Any link of a roller chain must drop over this piece by hand, hold, and lift off again when slack. The chain is ISO 06C: 9.525 mm pitch, bushes 5.08 mm across, 4.8 mm between its inner plates, which are 9 mm high. The piece stands on the edge of a steel bridge 12 mm thick. From the middle of that edge, the centre of the held bush lies 9 mm up and 4.8 mm back from the work. The window above the edge is 23 mm high. The chain pulls with 750 N toward the work, square to the bridge around large pipe and up to 41 degrees upward around a thin bar. It is used outdoors near hot spatter. Production is 1,000 a year, one to a clamp.

I shape it as a hooked sprocket tooth, laser cut from 4 mm S355, which passes between the chain's inner plates with 0.8 mm to spare. The tooth is 4 mm wide and fits the 4.4 mm gap between two bushes. It curls 60 degrees back over the held bush, so the pull draws the bush under the hook and it cannot climb off.

An upward pull bends the tooth open. A shoulder on the work side therefore thickens its root, and backs it 30 degrees up the hook. A steeper pull lifts the link's other bush off the shoulder, and the hook alone carries the 750 N. Under a flatter pull that bush lies on the shoulder and the link still stands 30 degrees up, so a square pull loads the hook with 750 / cos 30° = 866 N. A 2.8 mm radius joins tooth and shoulder, close to the bush's own. I estimate 230 MPa in the hook at 750 N, and in proportion 266 MPa at 866 N, against a yield of 355, still to be tested.

The foot is 12 mm wide, to match the bridge. The chain's plates stay 4.5 mm above the bridge, which leaves room for a weld on each side.

The part in CadQuery (millimetres):

```python
"""Claw. A hooked sprocket tooth, with x toward the work and y up from the bridge. The origin is 9 mm above the middle of the bridge's edge.
It enters a link, whose pull draws one bush under the hook; the other lies on the shoulder, unless a steep pull lifts it off."""

from math import cos, radians, sin
import cadquery as cq

ARM_T = 12
CLAW_T, CLAW_RISE, TOOTH_W, TOOTH_HOOK = 4, 9, 4, 60
TOOTH_BACK = 30  # degrees: a shoulder backs the tooth this far up its hook, where the chain round a thin bar pulls on it
PITCH = 9.525

seat = (PITCH - TOOTH_W) / 2
shoulder = PITCH * sin(radians(TOOTH_BACK)) - seat

inner, outer = seat, seat + TOOTH_W
hook_x, hook_y = cos(radians(TOOTH_HOOK)), sin(radians(TOOTH_HOOK))
hook = (
    cq.Workplane("XY", origin=(-PITCH / 2, 0, 0))
    .moveTo(outer * hook_x, -outer * hook_y)
    .threePointArc((outer, 0), (outer * hook_x, outer * hook_y))
    .tangentArcPoint((inner * hook_x, inner * hook_y), relative=False)
    .threePointArc((inner, 0), (inner * hook_x, -inner * hook_y))
    .tangentArcPoint((outer * hook_x, -outer * hook_y), relative=False)
    .close()
    .extrude(CLAW_T / 2, both=True)
)

claw = (
    cq.Workplane("XY")
    .polyline([
        (-ARM_T / 2, -CLAW_RISE),
        (ARM_T / 2, -CLAW_RISE),
        (ARM_T / 2, shoulder),
        (0, shoulder),
        (0, -seat),
        (-ARM_T / 2, -seat),
    ])
    .close()
    .extrude(CLAW_T / 2, both=True)
    .union(hook)
    .edges("|Z")
    .edges(cq.selectors.NearestToPointSelector((TOOTH_W / 2, shoulder, 0)))
    .fillet(seat)
)

result = claw
```
